An ellipsometer's cross table must be set level by hand once, then stay so. This part carries the table and holds the adjusting screws.

- Datum: the instrument's base under the table's centre; x right, y back, z up, in mm.
- The table's foot, 94 x 170, rests at z = 32. It is held by M6 screws from below, on a 50 mm square about the datum.
- A fixed plate below has its top at z = 13. Keep 5 mm free above it.
- Hard seats for M8 push screws lie in it at (-131, -158), (-138, 158) and (172, -6).
- Its M6 threads for pull screws are at (-108, -162), (-96, 158) and (172, 18).
- Three straps lock both plates on flat edges at y = ±176 (x = -93) and x = 186 (y = -30), with M4 screws at z = 26.
- One turn of the right push screw may tilt the table by 0.25° at most.
- Load: about 10 kg, estimated.
- 30 a year.

Pushing and pulling at three corners sets the level and then clamps it, so the plate is a triangle with the table over its middle. The right push screw stands 306 mm from the line through the other two. One turn of M8, 1.25 mm, tilts the table by atan(1.25 / 306) = 0.23°.

The heights leave 14 mm of thickness, from z = 18 to 32. All of it serves as thread for the push screws. Taking 100 N at the centre, bending at the right pair of table screws is 100 × 134 × 147 / 306 = 6400 N mm, and the 200 mm of width left beside their counterbores sees 6400 / (200 × 14² / 6) = 1 MPa.

The table's four screws enter from below. Their 6 mm heads sit in counterbores 7 mm deep and stay out of the gap. The pull screws pass through 6.6 mm holes, which let the plate tilt round them.

It is milled from 6061 and faced on both sides, so that the table's foot isn't bent when tightened. The edges are tapped M4 for the straps.

The model, in FreeCAD:

```python
"""Levelling plate."""

import math

import FreeCAD as App
import Part
from FreeCAD import Vector

UP = Vector(0, 0, 1)
DOWN = Vector(0, 0, -1)
RIGHT = Vector(1, 0, 0)
SIDES = (-1, 1)
PITCH = {1.6: 0.35, 2: 0.4, 2.5: 0.45, 3: 0.5, 4: 0.7, 5: 0.8, 6: 1, 8: 1.25}
CLEARANCE = {1.6: 1.8, 2: 2.4, 2.5: 2.9, 3: 3.4, 4: 4.5, 5: 5.5, 6: 6.6, 8: 9}
COUNTERBORE = {2: 4.4, 2.5: 5, 3: 6.5, 4: 8, 5: 10, 6: 11, 8: 15}
WASHER = {4: (4.3, 9, 0.8), 5: (5.3, 10, 1), 6: (6.4, 12, 1.6)}  # bore, outside, thickness


def corners(x, y):
    return [(i * x, j * y) for i in SIDES for j in SIDES]


LEVEL_END, LEVEL_EAR = 186, 176
LEVEL_HALF = [(-145, LEVEL_EAR, 2), (-85, LEVEL_EAR, 1), (-85, 161, 5), (LEVEL_END, 38, 1)]
LEVEL_PLAN = LEVEL_HALF + [(x, -y, r) for x, y, r in reversed(LEVEL_HALF)]
GROUND_T, LEVEL_UNDER, LEVEL_TOP = 13, 18, 32
RISER_TOP = 44.5
TABLE_HOLES = corners(25, 25)
PUSH_SCREWS = [Vector(x, y, GROUND_T + 20) for x, y in ((-131, -158), (-138, 158), (172, -6))]
PULL_SCREWS = [Vector(x, y, LEVEL_TOP + WASHER[6][2]) for x, y in ((-108, -162), (-96, 158), (172, 18))]
RISER_SCREWS = [Vector(x, y, LEVEL_UNDER + 7) for x, y in TABLE_HOLES]
STRAP_T = 3
STRAP_Z = 17
STRAPS = [(Vector(-93, side * LEVEL_EAR, STRAP_Z), Vector(0, side, 0)) for side in SIDES]
STRAPS.append((Vector(LEVEL_END, -30, STRAP_Z), RIGHT))
# only the upper screw of each strap enters the plate
STRAP_SCREWS = [(origin + UP * 9 + way * STRAP_T, way) for origin, way in STRAPS]


def prism(points, start, end):
    """An outline of (x, y, corner radius), extruded from start to end along z."""
    flat = [Vector(x, y, start) for x, y, radius in points]
    solid = Part.Face(Part.makePolygon(flat + flat[:1])).extrude(UP * (end - start))
    for x, y, radius in points:
        middle = Vector(x, y, (start + end) / 2)
        edges = [e for e in solid.Edges if e.CenterOfMass.distanceToPoint(middle) < 0.01]
        solid = solid.makeFillet(radius, edges)
    return solid


def rod(d, start, end, at, way=UP):
    """A cylinder from start to end along way, measured from the point at."""
    return Part.makeCylinder(d / 2, abs(end - start), at + way * min(start, end), way)


def thread_depth(d, length):
    """From the head's seat to the end of a blind thread, a pitch and a half past the screw's tip."""
    return length + math.ceil(3 * PITCH[d]) / 2


holes = []

for seat in PULL_SCREWS:
    holes.append(rod(CLEARANCE[6], 0, GROUND_T - seat.z, seat))

# Clearance holes, counterbored from below
for seat in RISER_SCREWS:
    grip = RISER_TOP - LEVEL_UNDER - 7
    holes.append(rod(CLEARANCE[6], 0, -grip, seat, DOWN))
    holes.append(rod(COUNTERBORE[6], 0, 7, seat, DOWN))

# Blind tapped holes, with the drill's run-out
for seat, way in STRAP_SCREWS:
    depth = thread_depth(4, 10)
    holes.append(rod(4, -STRAP_T, -depth, seat, way))
    holes.append(rod(4 - PITCH[4], -depth, -depth - 2 * PITCH[4], seat, way))

# Threads from the surface down past the tips of the set screws
for seat in PUSH_SCREWS:
    holes.append(rod(8, 0, -20 - 1, seat))

plate = prism(LEVEL_PLAN, LEVEL_UNDER, LEVEL_TOP)
for hole in holes:
    plate = plate.cut(hole)

result = plate.removeSplitter()
Part.show(result)
```
